A polarising quartz prism is moved in and out of a telescope's beam on a carriage. This part holds the prism under the carriage.

Datum: underside of the carriage, beam axis.

- Prism: 120 mm diameter, 56 mm thick, 1.68 kg, with a ground flat 57 mm from its axis.
- Its angle about the beam must be adjustable, then stay put.
- The carriage has a 114 mm opening and four holes for M4 screws, on radius 72 mm at 45° to the travel; the heads are on top.
- A fixed plate lies 67 mm below the datum. Guide blocks begin 83 mm from the axis on both sides.
- Weight acts downward or to any side, never upward.
- −10 to +20 °C; the glass must not be squeezed.
- Stray reflections are unwelcome.
- One is needed.

Weight never lifts the prism, so it can rest on a lip at the bottom. I turn a cup from 6061-T6 tube and anodise it black against reflections.

The lip is 3 mm thick and opens to 114 mm, like the carriage. The bore is 121 mm, which leaves 0.5 mm round the glass for silicone. From +20 to −10 °C the bore's radius shrinks about 0.04 mm, and the soft layer takes that up. The glass lies 1 mm below the top face, so the carriage does not press on it but still stops it from leaving.

Two M4 threads, 12 mm either side of the middle and 30 mm down, take nylon-tipped screws that bear on the ground flat. Turning one in and the other out sets the angle.

The 8 mm flange holds the four M4 threads. Its 79 mm radius clears the guide blocks by 4 mm. The cup is 60 mm deep and passes 7 mm above the fixed plate.

CAD program (OpenSCAD, mm):

```openscad
// Prism cell.

$fn = 240;
eps = 0.01;

BOND = 0.5;  // silicone round a glass, which takes up the metal's shrinkage
CLOCK_X = [-12, 12];
PRISM_D = 120;
PRISM_H = 56;
PRISM_SCREWS = [for (a = [45 : 90 : 315]) 72 * [cos(a), sin(a)]];
PRISM_CLOCKS = [for (x = CLOCK_X) [x, -30]];

r = PRISM_D / 2;

function xy(p) = [p[0], p[1]];
function unit(v) = v / norm(v);

// Half the section of a round piece, as [radius, z]; a third number chamfers that corner.
function section(points) =
    let (n = len(points))
    [for (i = [0 : n - 1])
        let (p = points[i], here = xy(p))
        each len(p) == 3
            ? [for (q = [points[(i + n - 1) % n], points[(i + 1) % n]])
                here + p[2] * unit(xy(q) - here)]
            : [p]];

module rod(spots, d, z0, z1) {
    for (p = spots)
        translate([p[0], p[1], z0])
            cylinder(d = d, h = z1 - z0);
}

difference() {
    rotate_extrude()
        polygon(section([
            [r - 3, -PRISM_H - 4],
            [r + 5, -PRISM_H - 4, 0.5],
            [r + 5, -8],
            [79, -8, 0.5],
            [79, 0, 0.5],
            [r + BOND, 0, 0.5],
            [r + BOND, -PRISM_H - 1],
            [r - 3, -PRISM_H - 1]
        ]));

    rod(PRISM_SCREWS, 4, -8 - eps, eps);

    rotate([90, 0, 0])
        rod(PRISM_CLOCKS, 4, 0, PRISM_D);
}
```
